A laboratory instrument's supply cable enters through a notch in its cast housing. This part holds the cable gland behind the notch and passes any tug on to the casting.

Datum: the cable's axis, where it crosses the gland's seat.
- Gland: M16 × 1.5, seated from outside. Its lock nut, 22 mm across flats and 5 mm thick, sits inside.
- Two cast bosses with M3 threads face down, 18 mm above the axis, 13.6 mm inward and 19 mm to each side.
- The housing wall outside the seat is curved: about 145 mm inside radius, about an upright axis 142.6 mm inward. Its notch is 26 mm wide, open below, and ends 13 mm above the cable's axis.
- A flat cover closes the housing 14 mm below the axis.
- Load: 50 N along the cable, outward.
- 3,000 a year.

The bosses face down and the gland faces out, so the simplest part is one strip with a single right-angle bend. I laser-cut it from 2.5 mm 5052-H32, which bends without cracking at an inside radius of 2.5 mm.

A 50 N tug acts 16.75 mm below the middle of the foot. That gives 840 N mm at the bend, or 16 MPa over the 50 mm width. The width also lets the upright leg reach past the 26 mm notch on both sides, so a much harder pull would bring its edges against the wall.

The gland's hole is 16.2 mm. The lock nut's corners reach 12.7 mm from the axis and stay clear of the bend above. The leg ends 0.3 mm above the cover, so it cannot hold the cover off its seat. Two 3.4 mm holes in the foot take the M3 screws, which go in from below while the housing is open.

CAD program (build123d, mm):

```python
"""Gland plate. It anchors the host cable to the casting: it hangs on two bosses, and its edges stand just clear of the wall beside the notch.

The origin lies 142.6 inward of the gland's seat and 18 below the cable's axis; x points outward along the cable, and z up.
"""

import math
from build123d import *

COVER_Z = 4
INLET_R = 142.6
INLET_Z = 18
GLAND_HOLE = 16.2
GLAND_PLATE_W, GLAND_PLATE_T, GLAND_PLATE_TOP, GLAND_FOOT_R, GLAND_SCREW_R, GLAND_SCREW_Y = 50, 2.5, 36, 123, 129, 19


def tan(degrees):
    return math.tan(math.radians(degrees))


def outline(plane, points, radius=0):
    """A polygon on a plane, facing as the plane does."""
    if sum(a[0] * b[1] - a[1] * b[0] for a, b in zip(points, [*points[1:], points[0]])) < 0:
        points = points[::-1]
    with BuildSketch() as sketch:
        Polygon(*points, align=None)
        if radius:
            fillet(sketch.vertices(), radius)
    return plane * sketch.face()


def peg(start, way, d, length, angle=0):
    """A round boss or core pin of diameter d at its start, narrowing by the angle."""
    plane = Plane(start, z_dir=way)
    return Solid.make_cone(d / 2, d / 2 - length * tan(angle), length, plane) if angle else Solid.make_cylinder(d / 2, length, plane)


def bent_strip(plane, corners, t, radius):
    """The section of a bent strip of thickness t, from the corners of its middle line."""
    points = [Vector(*c) for c in corners]
    ways = [(b - a).normalized() for a, b in zip(points, points[1:])]
    normals = [Vector(-w.Y, w.X) * (t / 2) for w in ways]
    shifts = [normals[0], *(a + b for a, b in zip(normals, normals[1:])), normals[-1]]
    with BuildSketch() as section:
        add(outline(Plane.XY, [tuple(p + s)[:2] for p, s in zip(points, shifts)] + [tuple(p - s)[:2] for p, s in zip(points, shifts)][::-1]))
        for p, s, a, b in zip(points[1:], shifts[1:], ways, ways[1:]):
            inward = math.copysign(1, a.cross(b).Z)
            fillet(section.vertices().sort_by_distance(p + s * inward)[0], radius)
            fillet(section.vertices().sort_by_distance(p - s * inward)[0], radius + t)
    return plane * section.face()


GLAND_PLATE_BOTTOM = COVER_Z + 0.3

r, z = INLET_R - GLAND_PLATE_T / 2, GLAND_PLATE_TOP - GLAND_PLATE_T / 2
with BuildPart() as plate:
    extrude(bent_strip(Plane.XZ, [(GLAND_FOOT_R, z), (r, z), (r, GLAND_PLATE_BOTTOM)], GLAND_PLATE_T, GLAND_PLATE_T), GLAND_PLATE_W / 2, both=True)
    add(peg((INLET_R, 0, INLET_Z), (-1, 0, 0), GLAND_HOLE, GLAND_PLATE_T), mode=Mode.SUBTRACT)
    with Locations(*[(GLAND_SCREW_R, side * GLAND_SCREW_Y, GLAND_PLATE_TOP) for side in (-1, 1)]):
        Hole(1.7, GLAND_PLATE_T)

result = plate.part
```
